Two lifting arms sit side by side on a rocking hexagon shaft, 30 mm across its flats, and something has to keep their facing sides 19.5 mm apart. The arms grip the flats themselves, so this piece transmits no torque; it only takes side thrust of a few hundred newtons as the lift works. The arms' hubs are 50 mm across, and nothing may stand out beyond them. It's dry inside, and we build 300 machines a year.

Since no torque passes, the bore needn't be a hexagon. The shaft measures 34.6 mm across its corners, so a round 35 mm bore slides over it and centres on the corners with under 0.2 mm of play a side. That makes the part a slice of standard 40 × 35 mm aluminium tube, sawn and faced.

The length is the only size that matters: 19.5 mm, with both faces square, because it places one arm relative to the other. The 2.5 mm wall gives an end area of 295 mm², so 500 N presses at 1.7 MPa, which the aluminium doesn't notice. At 40 mm outside it stays 5 mm within the arms' hubs all round.

The model, in CadQuery:

```python
"""Lever spacer."""

import cadquery as cq

PLATE_T = 12
ARM_X = 130
LINK_T = 6
LINK_GAP = 0.5
LINK_OUT = ARM_X + PLATE_T / 2 + LINK_GAP + LINK_T
LINK_IN = 2 * ARM_X - LINK_OUT
ROD_X = LINK_IN - LINK_GAP - PLATE_T
LEVER_X = ROD_X - LINK_GAP - PLATE_T
SPACER_D, SPACER_BORE = 40, 35  # tubes over the hexagon set the arms

SPACER_X = ARM_X - PLATE_T / 2
LEVER_SPACER_L = SPACER_X - LEVER_X - PLATE_T
length = LEVER_SPACER_L

result = (
    cq.Workplane("XY")
    .circle(SPACER_D / 2)
    .circle(SPACER_BORE / 2)
    .extrude(length)
)
```
